- 20 million a year are needed of this sliding seal, which pushes and draws liquid in a hand syringe.
- Datum: the front face of the plunger rod's 14.8 mm backing disc, which bears on the seal's rear.
- Rod head, ahead of the datum: two round buttons, 11.0 mm across, at 2.8 to 3.8 mm and 5.0 to 6.0 mm. A neck 8.6 mm across joins them to the disc. The seal must go on by a straight push and stay on under a 20 N pull.
- Cylinder: 15.0 mm parallel bore, oiled with silicone, ending in a floor that is flat outside a 12 mm circle. Little liquid may stay in front of the seal.
- Holds 3 bar and 88 kPa of vacuum; pushed with up to 100 N.
- At most 9 N to start and 3 N to slide.
- Latex-free; water-based medicines; one ethylene oxide cycle at 60 °C.

Friction and sealing pull against each other here, so only two narrow ribs touch the bore. Each is 0.7 mm wide and 15.5 mm across when free. The 14.1 mm body stays about 0.4 mm clear. One rib is at the front edge, so little liquid gets past the face; the other lies over the rod's rear button, which backs it up.

I choose a styrene elastomer of about 55 Shore A. It is latex-free and moulds without a cure. The socket is 10.8 mm for an 11.0 mm head, so the rod stretches it 0.1 mm a side and adds to the squeeze. The lip closes to 8.4 mm behind the head, and a funnel opening to 11.2 mm guides the head in. Stripping the lip off the mould core stretches it by 29%.

The face is flat to match the floor, and 1.5 mm thick. All walls stay under 3 mm. The mould parts on the plain body behind the rear rib, so flash can't reach the bore.

CAD program (build123d, mm):

```python
"""Stopper, front face down at Z = 12.6. The brief's datum, the front of the backing disc, is at Z = 20.1 (BACK_Z); ahead of it is -Z."""

from build123d import *

ZERO_Z = 12.6
STOPPER_D, STOPPER_L = 14.1, 7.5
SEAL_D, SEAL_W, SEAL_PITCH, SEAL_EDGE = 15.5, 0.7, 3.7, 0.2  # on the rod, the bore takes about 4% off the ribs' diameter
BAND_D, BAND_W = 14.3, 0.9
FACE_T = 1.5  # wall behind the flat face
LIP_L, STRETCH = 2.8, 0.1  # the lip behind the rod's head, and how far a side the rod stretches the socket
FUNNEL_D, FUNNEL_L = 11.2, 1.5  # lead-in for the head
BACK_Z = ZERO_Z + STOPPER_L
BUTTON_D = 11.0
BUTTON_EDGE = 0.3
NECK_D = 8.6
HEAD_Z, PULL_Z = ZERO_Z + FACE_T, BACK_Z - LIP_L  # where the head pushes the stopper's face and pulls its lip


def corner_at(sketch, point):
    return sketch.vertices().sort_by_distance(point)[0]


def stopper_socket():
    """The undercut hollow that takes the rod's head."""
    wall, throat = BUTTON_D / 2 - STRETCH, NECK_D / 2 - STRETCH
    with BuildPart() as socket:
        with BuildSketch(Plane.XZ) as section:
            Polygon((0, HEAD_Z), (wall, HEAD_Z), (wall, PULL_Z), (throat, PULL_Z), (throat, BACK_Z - FUNNEL_L),
                    (FUNNEL_D / 2, BACK_Z), (0, BACK_Z), align=None)
            fillet(section.vertices().group_by(Axis.X)[-2], BUTTON_EDGE)
        revolve(axis=Axis.Z)
    return socket.part


socket, corner = stopper_socket(), (Align.MIN, Align.MIN)
with BuildPart() as stopper:
    with BuildSketch(Plane.XZ) as section:
        with Locations((0, ZERO_Z)):  # body, whose flat face lies at ZERO_Z
            Rectangle(STOPPER_D / 2, STOPPER_L, align=corner)
        with Locations((0, ZERO_Z), (0, ZERO_Z + SEAL_PITCH)):  # sealing ribs
            Rectangle(SEAL_D / 2, SEAL_W, align=corner)
        with Locations((0, BACK_Z - BAND_W)):  # rear band
            Rectangle(BAND_D / 2, BAND_W, align=corner)
        fillet(section.vertices().group_by(Axis.X)[-1], SEAL_EDGE)
        roots = ZERO_Z + SEAL_W, ZERO_Z + SEAL_PITCH, ZERO_Z + SEAL_PITCH + SEAL_W
        fillet([corner_at(section, (STOPPER_D / 2, z)) for z in roots], SEAL_EDGE)
    revolve(axis=Axis.Z)
    add(socket, mode=Mode.SUBTRACT)

result = stopper.part
```
